- The turning shell of a small direct-drive motor. One design serves yaw, roll and pitch of a camera gimbal, and a plain idler: 400 a year.
- Datum: the outer face; depths run inward.
- A magnet ring, 37.55 mm across and 10.5 mm long, is bonded in from depth 3. The fixed housing, 40 mm across, begins at depth 15.
- The shaft's head is 10.04 mm across, with a 13 mm flange on the outer face.
- The driven arm is held by four M2.5 screws on a 22 mm circle.
- A lug on the housing, 6.2 mm wide, stands at 8.8 mm radius and reaches up to depth 3.2. Yaw must stop just past 150° either way, roll and pitch just past 90°.
- Loads: 0.1 N m; 80 N of axial pull in a hard landing.
- Dusty.

Magnets and shaft must share one axis, or the air gap varies as the motor turns. I turn the bell from 6061 and cut the 37.6 mm magnet bore and the 10 mm shaft seat in one chucking.

The outside is 40 mm like the housing, which leaves a 1.2 mm wall. The bell ends at depth 14.2, so a gap of only 0.8 mm is open to dust. Its 3 mm floor carries four M2.5 threads and grips the shaft with 0.04 mm of interference; the axial pull lands on the shaft's flange.

The stops are 2 mm pins pressed into 1.98 mm seats. Pin and lug together take up 28° at 8.8 mm radius. One pin opposite the lug stops yaw at 180 - 28 = 152°; two pins 120° from it stop the others at 92°. Every bell has all three seats, so one piece serves each axis. A shallow ring is turned into the outside.

CAD program (CadQuery, mm):

```python
"""Drive bell. Its outer face lies at z = 27.5, and depths run from there toward -z."""

import math
import cadquery as cq

LEAD = 0.3  # lead-in chamfer
DRIVE_D = 40
STOP_R = 8.8
STOP_PIN_SEAT = 1.98
STOP_ANGLES = {"yaw": [270], "roll": [210, 330], "pitch": [210, 330]}  # the pins meet the lug at 152 degrees of yaw, and 92 of roll and pitch
BELL_Z = 13.3
DRIVE_L = 27.5
BELL_BORE = 37.6
BELL_FLOOR = 3
BELL_PCD = 22
SHAFT_HEAD_D = 10
SEAM = (0.5, 0.3, 2.4)  # width and depth of the drives' rings, and their place from the edge


def sin(degrees):
    return math.sin(math.radians(degrees))


def cos(degrees):
    return math.cos(math.radians(degrees))


def polar(radius, angle):
    return radius * cos(angle), radius * sin(angle)


def ring_of(diameter, count, start=0):
    return [polar(diameter / 2, start + 360 / count * k) for k in range(count)]


BELL_HOLES = ring_of(BELL_PCD, 4, 45)


def bell_section():
    r, bore, seat, floor, (width, depth, place) = DRIVE_D / 2, BELL_BORE / 2, SHAFT_HEAD_D / 2, DRIVE_L - BELL_FLOOR, SEAM
    seam = DRIVE_L - place
    return [(bore + LEAD, BELL_Z), (r, BELL_Z), (r, seam), (r - depth, seam), (r - depth, seam + width), (r, seam + width), (r, DRIVE_L - LEAD), (r - LEAD, DRIVE_L),
            (seat + LEAD, DRIVE_L), (seat, DRIVE_L - LEAD), (seat, floor), (bore, floor), (bore, BELL_Z + LEAD)]


STOP_HOLES = [polar(STOP_R, angle) for angle in STOP_ANGLES["yaw"] + STOP_ANGLES["roll"]]

bell = (
    cq.Workplane("XZ")
    .polyline(bell_section())
    .close()
    .revolve(360, (0, 0), (0, 1))
    .copyWorkplane(cq.Workplane("XY", origin=(0, 0, DRIVE_L)))
    .pushPoints(BELL_HOLES)
    .hole(2.5, BELL_FLOOR)
    .pushPoints(STOP_HOLES)
    .hole(STOP_PIN_SEAT, BELL_FLOOR)
)

result = bell
```
